This cover closes a pneumatic housing, 65 x 37 mm, with y measured from its base, the mounting face: 18 mm bores, flared to 19 mm over their last 0.87 mm, lie at (±14.25, 16) and 3 mm passages at (±25.5, 28.4). It leads air at up to 10 bar from each passage to the opposite bore, and 30,000 are needed yearly. The 14 mm piston ends, each with a 15 mm magnet 0.8 mm behind its face, come within 0.95 mm of the joint plane, and just reach it in overrun. Four M4 x 100 cap screws enter from outside at (±24.5, 5.2) and (±18, 30.5), with 98 mm beyond the joint plane. A 3 mm plate, 58 mm wide from y = 6.5 to 35, shuts the outer face on a 1.5 mm bead seal, with M3 x 8 screws at (±12, 16) and (±6.5, 28.5); a like bead seals the joint. Switches 4 mm across slide past at x = ±30.3, y = 9.9 and 22.1.

Bent channels, pockets and switch notches at 30,000 a year suit a die casting in A380, parted at the joint face. The outside has 1.5° of draft and the cores 3°.

The channels, 2.5 mm wide and 3.2 deep, lead across at y = 22 and y = 10. One nests inside the other, so they never meet and one plate covers both. The plate's pocket is 3.3 mm deep, which sinks it by 0.3. Both bead recesses are 1.2 mm deep, a 20% squeeze.

Spigots of 17.9 x 2 mm locate the cover in the bores. Wells inside them reach at least 0.7 mm past the joint plane, so a piston end stays 1.65 mm clear at full swing.

Spigots of 1 mm would be too short: their full diameter would end 0.7 mm deep, still in the bores' flare. That would leave 0.15 mm of play each way, as much as the cover's whole setback from the mounting face, with nothing over for paint and tolerances. At 2 mm the full diameter ends 1.7 mm deep, 0.8 mm past the flare, which cuts the play to about 0.05 mm. The piston seals come no nearer to the joint plane than 2.9 mm, and the magnets enter the spigots with 0.3 mm of room all round.

The cover is 12 mm thick. The screw heads sit 10 mm deep, because the screws leave only 2 mm for metal under them.

CAD program (build123d, mm):

```python
"""Far cover. The outer face lies on z = 0."""

import math
from build123d import *

WIDTH = 65
HEIGHT = 37
COVER_T = 12
COVER_SETBACK = 0.15  # keeps the cover off the mounting face
CORNER = 1.25
LEAD_IN = 0.3
SIDES = (1, -1)
GROOVE_D = 4.4
GROOVE_PITCH = 12.2
GROOVE_X = (WIDTH - GROOVE_D) / 2
BORE_Y = 16
BORE_PITCH = 28.5
SPIGOT_D, SPIGOT_H = 17.9, 2  # locates a cover in each bore, past the bore's flare
WELL_D, WELL_L = 15.8, 2.7  # the room for the magnets in the far cover's spigots
BORES = [(side * BORE_PITCH / 2, BORE_Y) for side in SIDES]
GROOVE_YS = [BORE_Y - GROOVE_PITCH / 2, BORE_Y + GROOVE_PITCH / 2]
COVER_SCREW_SEAT = 10
COVER_HOLE_D = 4.6
COVER_SCREWS = [(side * x, y) for x, y in ((24.5, 5.2), (18, 30.5)) for side in SIDES]
COVER_DRAFT = 1.5  # their sides lean in by 0.3 toward the outer face
CORE_DRAFT, CORE_R, CORE_CORNER, CAST_STOCK = 3, 0.8, 1.5, 0.5
COVER_WALL, GASKET_LAND = 2.5, 1.2  # the rim, and the lip that backs the gasket
POCKET_L, SHALLOW_POCKET_L, POCKET_BASE_W, POCKET_TOP_W = 7, 3, 13, 26
SIDE_POCKET_X, SIDE_POCKET_W, SIDE_POCKET_H = 28.3, 2.8, 5
PLATE_BOSS_D = 5.6  # round the plate screws' blind threads
RIM_POCKET_Y, RIM_POCKET_W, RIM_POCKET_H = 3.4, 36, 2.6  # in the far cover's outer face, beside the plate
PORT_X = 25.5
PORT_Y = 28.4
PORTS = [(side * PORT_X, PORT_Y) for side in SIDES]
BEAD = 1.5
BEAD_ROOM = 0.3
BEAD_SEAT = 1.2
GASKET_BORE_D, GASKET_EYE_W = 19.4, 3.2
CHANNEL_W, CHANNEL_DEPTH = 2.5, 3.2
CROSS_YS, CROSS_END_X, CROSS_SLOPE = (22, 10), 13.5, 62
PLATE_T = 3
PLATE_SINK = 0.3
PLATE_R = 3.5
PLATE_ROOM = 0.3
PLATE_TOP_Y = 31.5
PLATE_POCKET = PLATE_T + PLATE_SINK
PLATE_M = 3
PLATE_THREAD_L = 5.8
PLATE_DRILL_L = 6.6
PLATE_SCREWS = [(side * x, y) for x, y in ((12, 16), (6.5, 28.5)) for side in SIDES]
PITCH = {3: 0.5, 4: 0.7, 5: 0.8, 6: 1, 10: 1.5}
CAP_SEAT_D = 7.5
DOWN = (Align.CENTER, Align.CENTER, Align.MAX)


def slope_x(y):
    """Where the sloping leg of a crossover channel lies at height y."""
    return PORT_X + (y - PORT_Y) / math.tan(math.radians(CROSS_SLOPE))


CROSSOVERS = [(port, (side * slope_x(y), y), (-side * CROSS_END_X, y)) for side, port, y in zip(SIDES, PORTS, CROSS_YS)]


def track(points, width):
    """A round-ended strip through the points."""
    with BuildSketch() as sketch:
        for a, b in zip(points, points[1:]):
            with Locations((Vector(a) + Vector(b)) / 2):
                SlotCenterToCenter(math.dist(a, b), width, rotation=math.degrees(math.atan2(b[1] - a[1], b[0] - a[0])))
    return sketch.sketch


def cover_outline():
    """At the joint face. It is chamfered at the base only, and open notches let the switches slide in."""
    with BuildSketch() as sketch:
        with Locations((0, HEIGHT)):
            Rectangle(WIDTH, HEIGHT - COVER_SETBACK, align=(Align.CENTER, Align.MAX))
        chamfer(sketch.vertices().group_by(Axis.Y)[0], CORNER - COVER_SETBACK)
        with Locations([(side * WIDTH / 2, y) for side in SIDES for y in GROOVE_YS]):
            SlotCenterToCenter(WIDTH - 2 * GROOVE_X, GROOVE_D, mode=Mode.SUBTRACT)
    return sketch.sketch


def middle_pocket_outline(bosses=()):
    """A cover's cored pocket between the gasket's lands."""
    with BuildSketch() as sketch:
        with Locations((0, BORE_Y)):
            Rectangle(POCKET_BASE_W, BORE_Y - COVER_WALL, align=(Align.CENTER, Align.MAX))
            Rectangle(POCKET_TOP_W, HEIGHT - BORE_Y - COVER_WALL, align=(Align.CENTER, Align.MIN))
        with Locations(BORES):
            Circle(GASKET_BORE_D / 2 + BEAD + BEAD_ROOM + GASKET_LAND, mode=Mode.SUBTRACT)
        for boss in bosses:
            with Locations(boss):
                Circle(PLATE_BOSS_D / 2, mode=Mode.SUBTRACT)
        fillet([corner for corner in sketch.vertices() if abs(corner.Y - BORE_Y) > 1], CORE_CORNER)
    return sketch.sketch


def side_pocket_outlines():
    """A cover's cored pockets between the switch notches."""
    with BuildSketch() as sketch, Locations([(side * SIDE_POCKET_X, BORE_Y) for side in SIDES]):
        SlotOverall(SIDE_POCKET_H, SIDE_POCKET_W, rotation=90)
    return sketch.sketch


def well_outlines():
    """The far cover's wells, each round the boss of a plate screw."""
    with BuildSketch() as sketch:
        with Locations(BORES):
            Circle(WELL_D / 2)
        with Locations(PLATE_SCREWS[:2]):
            Circle(PLATE_BOSS_D / 2, mode=Mode.SUBTRACT)
    return sketch.sketch


def gasket_outline(room=0):
    """Round both bores and both passages, with a link between the rings; with room, its recess."""
    with BuildSketch() as sketch:
        with Locations(BORES):
            Circle(GASKET_BORE_D / 2 + BEAD + room)
        for bore, port in zip(BORES, PORTS):
            add(track((bore, port), GASKET_EYE_W + 2 * (BEAD + room)))
        add(track(BORES, BEAD + 4 * room))
    return sketch.sketch


def channel_seal_outline(room=0):
    """Round both crossovers, with a link between the loops; with room, its recess."""
    with BuildSketch() as sketch:
        for way in CROSSOVERS:
            add(track(way, CHANNEL_W + 2 * (BEAD + room)))
        add(track([(0, y) for y in CROSS_YS], BEAD + 4 * room))
    return sketch.sketch


def plate_outline(room=0):
    """The channel plate; with room, its pocket."""
    right = [(slope_x(min(CROSS_YS)), min(CROSS_YS)), (PORT_X, PORT_Y), (PORT_X, PLATE_TOP_Y)]
    with BuildSketch() as sketch:
        Polygon(*right, *((-x, y) for x, y in reversed(right)), align=None)
        offset(amount=PLATE_R + room)
    return sketch.sketch


def core(mouth, start, end):
    """What a core of the die takes out between two heights: drafted from its mouth, with a rounded floor."""
    way = 1 if end > start else -1
    with BuildPart() as part:
        extrude(Pos(Z=start) * mouth, abs(end - start), dir=(0, 0, way))
        draft(part.faces().filter_by(Plane.XY, reverse=True), Plane((0, 0, start), z_dir=(0, 0, way)), CORE_DRAFT)
        fillet(part.edges().group_by(Axis.Z)[-1 if way > 0 else 0], CORE_R)
    return part.part


def far_cover_cores():
    """From the joint face the pockets and the wells; from the outer face the rim's pocket and the crossover channels."""
    joint, shallow = COVER_T + CAST_STOCK, COVER_T - SHALLOW_POCKET_L
    rim = track([(side * (RIM_POCKET_W - RIM_POCKET_H) / 2, RIM_POCKET_Y) for side in SIDES], RIM_POCKET_H)
    return [core(middle_pocket_outline(PLATE_SCREWS[2:]), joint, shallow), core(rim, 0, POCKET_L),
            *(core(mouth, joint, COVER_T - POCKET_L) for mouth in side_pocket_outlines().faces()),
            *(core(mouth, joint + SPIGOT_H, shallow) for mouth in well_outlines().faces()),
            *(core(track(way, CHANNEL_W), PLATE_POCKET - CAST_STOCK, PLATE_POCKET + CHANNEL_DEPTH) for way in CROSSOVERS)]


def cover_block():
    """The cover before coring, still the other way up: the joint face on z = 0, the spigots below it and the outer face above."""
    with BuildPart() as block:
        extrude(cover_outline(), COVER_T, taper=COVER_DRAFT)
        extrude(gasket_outline(BEAD_ROOM), BEAD_SEAT, mode=Mode.SUBTRACT)
        with Locations((0, 0, BEAD_SEAT)), Locations(BORES):
            Cylinder(SPIGOT_D / 2, BEAD_SEAT + SPIGOT_H, align=DOWN)
        chamfer(block.edges().group_by(Axis.Z)[0], LEAD_IN)
    return block.part


pocket_floor = Plane.XY.offset(PLATE_POCKET)
with BuildPart() as cover:
    with Locations(Location((0, 0, COVER_T), (0, 180, 0))):
        add(cover_block())
    add(far_cover_cores(), mode=Mode.SUBTRACT)
    # The bosses in the wells stay clear of the magnets
    with Locations((0, 0, COVER_T + SPIGOT_H)), Locations(PLATE_SCREWS[:2]):
        Hole(PLATE_BOSS_D / 2 + CORE_R, WELL_L)
    extrude(plate_outline(PLATE_ROOM), PLATE_POCKET, mode=Mode.SUBTRACT)
    extrude(pocket_floor * channel_seal_outline(BEAD_ROOM), BEAD_SEAT, mode=Mode.SUBTRACT)
    for way in CROSSOVERS:
        with Locations(way[0], way[-1]):
            Hole(CHANNEL_W / 2)
    with Locations(COVER_SCREWS):
        Hole(CAP_SEAT_D / 2, COVER_SCREW_SEAT)
        Hole(COVER_HOLE_D / 2)
    with Locations(PLATE_SCREWS):
        Hole((PLATE_M - PITCH[PLATE_M]) / 2, PLATE_POCKET + PLATE_DRILL_L)
        Hole(PLATE_M / 2, PLATE_POCKET + PLATE_THREAD_L)

result = cover.part
```
